Plastic pellets, 4 mm across, slide from a bin down to an extruder's feed. A front wall exists already; this piece has to form the back and both sides of the funnel.

Heights count from the shelf on which the funnel stands, x and y from the screw's axis. The shelf closes the bottom and ends at y = 60. The front wall's inner face lies at y = 36.5 up to a height of 102, then leans back to y = 61.5 at 138 and goes on upright. Its side edges run straight from x = −21 and 21 at the shelf to −96 and 104 at the bin, but for a fixing ear on the left. It has an opening 32 wide on x = 0, from the shelf to 53 up.

The bin's lower edge, at 380, is 200 × 150 outside: x from −96 to 104, y from 60 to 210. Bin and front wall are stainless.

The funnel rides on a robot and carries about 5 kg of pellets, dry. It is made singly.

One sheet folded twice gives all three walls and leaves no seam at the back corners. It is 1.5 mm stainless 304, which welds to its neighbours. Laser cutting and two straight bends need no tooling.

The back wall runs from y = 54 at the shelf, 6 inside its edge, to 210 at the bin. That is about 68° from level, steep enough for pellets to slide. It widens from 42 to 200. Inside, the 42 leaves 39 at the foot, wider than the 32 opening, so the side walls leave it free.

As the walls taper, the corners aren't square: the two bends turn by about 86 and 85°, with an inner radius of 2.

The side walls' front edges follow the front wall with a gap of 0.1 along its upright parts and of 0 to 0.35 at its step, close enough to weld. Bottom and top stay just clear of shelf and bin.

CAD program (CadQuery, mm):

```python
"""Hopper back. The back wall with both side walls folded from it. The screw's axis stands at x = 292, y = 0, and the shelf's top lies at z = -88."""

import math
import cadquery as cq

X, Y = cq.Vector(1, 0, 0), cq.Vector(0, 1, 0)

BARREL_X = 292
TOOL_HALF = 60
TOOL_PLATE = 20
SHELF_Z = {"lower": -108, "middle": 56, "upper": 95}
FEED_Y = (10, 35)
FEED_Z = (SHELF_Z["lower"] + TOOL_PLATE, 0)
HOPPER_SHEET = 1.5
HOPPER_BEND = 2
HOPPER_TOP = 292
HOPPER_MOUTH, HOPPER_FOOT = (196, 396, TOOL_HALF, 210), (BARREL_X - 21, BARREL_X + 21, FEED_Y[1], 54)
HOPPER_STEP = (14, 50)  # between these heights the front wall leans back
WELD_GAP = 0.1
HOPPER_Z = (FEED_Z[0] + WELD_GAP, HOPPER_TOP - WELD_GAP)
HOPPER_FRONT = [(FEED_Y[1], HOPPER_Z[0]), (FEED_Y[1], HOPPER_STEP[0]), (TOOL_HALF, HOPPER_STEP[1]), (TOOL_HALF, HOPPER_Z[1])]  # (y, z) of the front wall's outside


def square_to(way, along):
    """The direction nearest to along that is square to a way."""
    return (along - way * along.dot(way)).normalized()


def local_points(plane, points):
    return [plane.toLocalCoords(point).toTuple()[:2] for point in points]


def hopper_corner(side, z):
    """A point on the hopper's left (0) or right (1) rear corner."""
    low = cq.Vector(HOPPER_FOOT[side], HOPPER_FOOT[3], FEED_Z[0])
    high = cq.Vector(HOPPER_MOUTH[side], HOPPER_MOUTH[3], HOPPER_TOP)
    return low + (high - low) * ((z - low.z) / (high.z - low.z))


def hopper_fold(side):
    """A rear corner of the hopper: the ends of the line on which the bend leaves the back wall, and the bend with its side wall."""
    foot, top = hopper_corner(side, HOPPER_Z[0] + 1), hopper_corner(side, HOPPER_Z[1] - 1.3)
    way, length = (top - foot).normalized(), (top - foot).Length - 0.3
    turn = 1 - 2 * side
    # the ways from the corner into each wall
    back, out = square_to(way, X * turn), square_to(way, Y * -1)
    inward = back.cross(way) * turn
    angle = 180 - math.degrees(back.getAngle(out))
    radius = HOPPER_BEND + HOPPER_SHEET
    setback = radius * math.tan(math.radians(angle / 2))
    start = foot + back * setback

    bend = (
        cq.Workplane(cq.Plane(origin=start, xDir=inward, normal=inward.cross(way)))
        .rect(HOPPER_SHEET, length, centered=False)
        .revolve(angle, (radius, 0, 0), (radius, turn, 0))
    )

    # the side wall's outline, from the bend's end
    wall = cq.Plane(origin=foot + out * setback, xDir=out, normal=out.cross(way))
    seam = [(y + HOPPER_SHEET + WELD_GAP, max(z - 0.5, HOPPER_Z[0])) for y, z in HOPPER_FRONT]
    edge = local_points(wall, [cq.Vector(hopper_corner(side, z).x, y, z) for y, z in seam])
    side_wall = (
        cq.Workplane(wall)
        .polyline([(0, 0), *edge, (0, length)])
        .close()
        .extrude(-turn * HOPPER_SHEET)
    )
    return start, start + way * length, bend.union(side_wall)


left_foot, left_top, left_fold = hopper_fold(0)
right_foot, right_top, right_fold = hopper_fold(1)

back = cq.Plane(origin=left_foot, xDir=X, normal=X.cross(left_top - left_foot))
result = (
    cq.Workplane(back)
    .polyline(local_points(back, [left_foot, right_foot, right_top, left_top]))
    .close()
    .extrude(HOPPER_SHEET)
    .union(left_fold)
    .union(right_fold)
)
```
